Two joints in the nose of a hand-held microscope are closed by the same ring, used once each way round, so we need 10,000 a year. It is turned by bare fingers, without tools, and must stay on the barrel when undone.

Measure from the seat where the two tubes meet. On one side there is a male thread, M9.5 x 0.5, which starts at the seat and is at least 4.3 mm long; at one of the joints the housing begins 4.3 mm from the seat. On the other side is the barrel's flange, 8.9 mm across and 1.0 mm thick, and behind it the barrel's body, 8.0 mm across and free for 10 mm. The barrel has such a flange at each end; the rear one is screwed on after both rings have been slid onto the body. A plug in the next port limits the ring to 16 mm across.

A side load on the nose bends the joint with up to 1,080 N·mm.

Stainless 303, turned from bar and passivated, matches the thin steel threads it runs on and stands up to daily handling. The ring is 11 mm across and 5.8 mm long, with a diamond knurl for bare fingers, rolled while the bar is still solid so that the thin ring isn't crushed.

A lip 0.8 mm thick, bored 8.1 mm, slides on the barrel's body and catches 0.4 mm of the flange all round. The bending moment puts about 1,080 / 4.45 = 243 N on it, or 11 MPa in shear; even if one side takes it all, that is small.

Between lip and thread lies an undercut, 9.6 mm across and 1.3 mm wide. The threading tool runs out into it, and the 1.0 mm flange sits in it, so the thread can always pull tight. The thread is 3.7 mm long, about seven turns, and ends 4.0 mm from the seat, 0.3 mm short of the housing.

CAD program (OpenSCAD, mm):

```openscad
// Collar. Z = 0 is the thread's open end; the seat where the tubes meet lies at Z = 4, and the lip beyond it.

$fn = 96;
eps = 0.01;

NOSE_THREAD = 9.5;
COLLAR_D = 11;
COLLAR_L = 5.8;
COLLAR_LIP = 0.8;
COLLAR_BORE = 8.1;
UNDERCUT_D = 9.6;  // the thread runs out into the undercut
UNDERCUT_W = 1.3;
COLLAR_THREAD_L = COLLAR_L - COLLAR_LIP - UNDERCUT_W;
COLLAR_OUT = [[COLLAR_D - 0.8, 0], [COLLAR_D, 0.4], [COLLAR_D, COLLAR_L - 0.4], [COLLAR_D - 0.8, COLLAR_L]];

// A round solid about Z through steps [diameter, z].
module turned(steps) {
    rotate_extrude()
        polygon([
            [0, steps[0][1]],
            for (s = steps) [s[0] / 2, s[1]],
            [0, steps[len(steps) - 1][1]]
        ]);
}

module rod(d, start, end) {
    translate([0, 0, start])
        cylinder(d = d, h = end - start);
}

// the rim's diamond knurl is rolled on, and drawn plain
module collar() {
    difference() {
        turned(COLLAR_OUT);
        rod(COLLAR_BORE, -eps, COLLAR_L + eps);
        rod(NOSE_THREAD, -eps, COLLAR_THREAD_L + eps);
        rod(UNDERCUT_D, COLLAR_THREAD_L, COLLAR_THREAD_L + UNDERCUT_W);
    }
}

collar();
```
